If someone yanks the cord of a kitchen grinder, this piece must hold it, so that a 156 N pull never reaches the soldered and crimped joints. The cord is flat twin PVC, 7.2 mm wide and 3.6 mm thick, and lies across a saddle 12 mm long and 1.6 mm wide; measured from the saddle's top, two screw posts, 6 mm across, for 2.9 mm screws rise 5.5 mm, 16 mm apart with the cord between them. It sits among live wiring, is fitted once from above with a screwdriver, and 300,000 a year are wanted.

A pull of 156 N calls for a real squeeze at one line, opposite the saddle. So the piece is a bar with a tooth, screwed down at both ends until it meets the posts. The posts, not the worker's hand, then set the squeeze.

The tooth is 3.1 mm tall, which leaves 5.5 - 3.1 = 2.4 mm for the 3.6 mm cord, a third less than its thickness. Its tip is 1.6 mm wide like the saddle and 8.4 mm long, so it covers both cores. Whether this holds 156 N depends on the cord's PVC and must be pulled on samples, new and after warm storage.

The bar is 2.5 mm thick and 23.5 mm long, with 3.3 mm holes. It lies near live cores, so it is flame-retardant ABS, moulded in two plates parted at the bar's underside.

CAD program (OpenSCAD, mm):

```openscad
// Cord clamp. A bar whose tooth squeezes the cord on the saddle.
// z = 0 is the bar's underside, which meets the posts 5.5 above the saddle's top

$fn = 96;

WALL = 2;
BOSS_D = 6;
CLEAR = 3.3;
CORD_D = 3.6;
CLAMP_PITCH = 16;
BAR_T = 2.5;
TOOTH = 3.1;

BAR_TAPER = 2;      // degrees per side
TOOTH_TAPER = 3.5;
eps = 0.01;

module bar() {
    r = (BOSS_D + 1.5) / 2;
    hull()
        for (x = [-CLAMP_PITCH / 2, CLAMP_PITCH / 2])
            translate([x, 0, 0])
                cylinder(h = BAR_T, r1 = r, r2 = r - BAR_T * tan(BAR_TAPER));
}

// its tip is as wide as the saddle
module tooth() {
    size = [2 * (CORD_D + 0.8), WALL];
    inset = 2 * TOOTH * tan(TOOTH_TAPER);
    mirror([0, 0, 1])
        linear_extrude(height = TOOTH,
                       scale = [1 - inset / size[0], 1 - inset / size[1]])
            square(size, center = true);
}

module clamp() {
    difference() {
        union() {
            bar();
            tooth();
        }
        for (x = [-CLAMP_PITCH / 2, CLAMP_PITCH / 2])
            translate([x, 0, -eps])
                cylinder(h = BAR_T + 2 * eps, d = CLEAR);
    }
}

clamp();
```
